Please design the spring of a split gear that takes the play out of a small screw drive. Two gear halves, each 1.5 mm thick, share one axis with 0.6 mm between them. The spring lies in that gap and turns one half against the other, so that their teeth press on both flanks of the mating pinion. A collar 6 mm in diameter fills the middle of the gap; the tooth roots are at a diameter of 11.2 mm. Each half has one through hole of 0.8 mm. Seen along the axis, the holes are at x = 3.68 and y = +1.41 in one half, -1.41 in the other. The gear turns at about 400 rpm, and the halves move against each other only by the tooth play. 80 a year.

The gap is 0.6 mm, so the spring has to be flat and one wire thick. I bend it from 0.4 mm stainless spring wire, which leaves 0.2 mm free between the halves.

A hoop of 292° with a mean radius of 3.6 mm gives the most wire for soft, even force in this space. Its inside clears the collar by 0.4 mm, and its outside stays well within the tooth roots.

From each end the wire runs on straight for 1 mm, then turns through a bend of 0.8 mm radius into a leg parallel to the axis. One leg points up and the other down, each into its own gear half. A leg reaches 1.7 mm from the hoop's plane, so 1.4 mm stands in the 1.5 mm gear and nothing sticks out. The legs bear on the sides of the holes. The preload depends on how far they are sprung when fitted, and is to be tested. With a free hoop of 270° there would be none: the legs would stand 2.55 mm apart and only just touch the holes, so the tooth play would stay. I therefore bend the free hoop to 292°, and the program draws it so. The legs then stand 1.04 mm apart, and fitting springs them open by about 1.5 mm. That gives about 0.7 N at each leg and 900 MPa in the wire, less than half its tensile strength.

The part in build123d (millimetres):

```python
"""Gear spring."""

from functools import cache
from math import cos, radians, sin
from build123d import *

SPRING_WIRE = 0.4
SPRING_R = 3.6
SPRING_ARC = 292  # free, as bent; fitting springs the legs open, which gives the preload
SPRING_RUN = 1
SPRING_BEND = 0.8
SPRING_LEG = 0.9
UP = (0, 0, 1)


def spring_end(side):
    """The spring's centre line from its hoop outward: hoop's end, start of the bend, end of the bend, tip."""
    start = radians(180 - SPRING_ARC / 2)
    hoop, way, out = Vector(SPRING_R * cos(start), side * SPRING_R * sin(start)), Vector(sin(start), -side * cos(start)), Vector(0, 0, -side)
    bent = hoop + way * (SPRING_RUN + SPRING_BEND) + out * SPRING_BEND
    return hoop, hoop + way * SPRING_RUN, bent, bent + out * SPRING_LEG


@cache
def make_gear_spring():
    with BuildPart() as spring:
        with BuildLine() as path:
            ThreePointArc(spring_end(1)[0], (-SPRING_R, 0), spring_end(-1)[0])
            for hoop, run, bent, tip in (spring_end(1), spring_end(-1)):
                Line(hoop, run)
                TangentArc(run, bent, tangent=run - hoop)
                Line(bent, tip)
        with BuildSketch(Plane(origin=spring_end(1)[3], z_dir=UP)):
            Circle(SPRING_WIRE / 2)
        sweep(path=path.wire())
    return spring.part


result = make_gear_spring()
```
